An action camera stands on this part at a drone's nose and is tilted by hand about a cross axis, which is the datum. The camera has two fingers, 3 mm thick, 7.3 mm in radius and centred 3.1 mm either side of the middle, and is clamped by an M5 thumb screw 21 mm long; the part itself sits between two upright plates 22 mm apart, through which M3 screws enter from both sides at 7.5 mm behind and 10.5 mm ahead of the axis, 11.8 mm below it. Beside the hinge, the plates' top edges lie 6.7 mm below the axis. A camera of up to 0.5 kg, with its centre 34 mm from the axis, pulls with 19 N and must not slip at 0.63 N m, outdoors and in the wet. The maker needs 200 a year.

Slip decides the hinge. Three fingers, 3 mm thick with 3.2 mm gaps, take the camera's two between them and give four friction faces. At 5 mm mean radius and a coefficient of 0.2, 0.63 N m needs about 160 N of clamping, which a thumb screw can give. The grip is still to be tested with a wet hinge.

The thumb screw pulls on an M5 threaded insert in a boss outside the last finger. The insert sits on a step in its 6.4 mm hole, so clamping draws it inward and cannot pull it out. A 6 mm hole would be 0.4 mm too narrow for the usual M5 insert, which would start badly and push surplus melt into the bore. The 6.4 mm hole leaves a step 0.55 mm wide and a wall of 3.1 mm. The boss reaches 1.4 mm out over one plate; its radius of 6.3 mm keeps it 0.4 mm above the plate's edge.

Below, a 22 mm wide block fills the space between the plates. Two 4 mm holes run right across it and take an M3 insert at each end. Beneath the fingers, the block's top lies 7.7 mm under the axis, 0.4 mm clear of the camera's fingers as they turn.

PA12 powder printing makes fingers, boss and block in one piece, with no mould for 200 a year.

The model, in CadQuery:

```python
"""Camera mount. About the hinge's axis, x."""

import cadquery as cq

INSERT_D = 4
INSERT_L = 6
NOSE_GAP = 22
NOSE_SCREWS = [(165, 110.7), (183, 110.7)]
HINGE_AT, HINGE_R, HINGE_BORE, HINGE_FINGER, HINGE_PLAY = (172.5, 122.5), 7.3, 5.3, 3, 0.1  # action camera fingers, M5
BLOCK_OUTLINE = [(159, 106.7, 1.5), (190, 106.7, 1.5), (190, 118.5, 1.5), (184, 118.5, 1.5), (182, 114.8, 1), (159, 114.8, 1.5)]
FINGERS_HALF = 2.5 * HINGE_FINGER + 2 * HINGE_PLAY
NUT_BOSS = 4.7
HINGE_INSERT_D = 6.4  # M5, melted into the boss


def from_hinge(ahead, height):
    return HINGE_AT[0] - ahead, height - HINGE_AT[1]


mount = (
    cq.Workplane("YZ")
    .workplane(offset=-NOSE_GAP / 2)
    .polyline([from_hinge(ahead, height) for ahead, height, _ in BLOCK_OUTLINE])
    .close()
    .extrude(NOSE_GAP)
)
for ahead, height, radius in BLOCK_OUTLINE:
    corner = cq.selectors.NearestToPointSelector((0, *from_hinge(ahead, height)))
    mount = mount.edges(corner).fillet(radius)

foot = from_hinge(*BLOCK_OUTLINE[-1][:2])[1]
pitch = 2 * (HINGE_FINGER + HINGE_PLAY)
for middle in (-pitch, 0, pitch):
    finger = (
        cq.Workplane("YZ")
        .workplane(offset=middle - HINGE_FINGER / 2)
        .moveTo(-HINGE_R, 0)
        .lineTo(-HINGE_R, foot - 1)
        .lineTo(HINGE_R, foot - 1)
        .lineTo(HINGE_R, 0)
        .threePointArc((0, HINGE_R), (-HINGE_R, 0))
        .close()
        .extrude(HINGE_FINGER)
    )
    mount = mount.union(finger)

boss = cq.Workplane("YZ").workplane(offset=FINGERS_HALF).circle(HINGE_R - 1).extrude(NUT_BOSS)
pocket = (
    cq.Workplane("YZ")
    .workplane(offset=FINGERS_HALF + NUT_BOSS)
    .circle(HINGE_INSERT_D / 2)
    .extrude(-INSERT_L)  # the thumb screw draws the insert onto this step
)
bore = cq.Workplane("YZ").workplane(offset=-NOSE_GAP / 2).circle(HINGE_BORE / 2).extrude(NOSE_GAP)
screws = (
    cq.Workplane("YZ")
    .workplane(offset=-NOSE_GAP / 2)
    .pushPoints([from_hinge(*screw) for screw in NOSE_SCREWS])
    .circle(INSERT_D / 2)
    .extrude(NOSE_GAP)
)

result = mount.union(boss).cut(pocket).cut(bore).cut(screws)
```
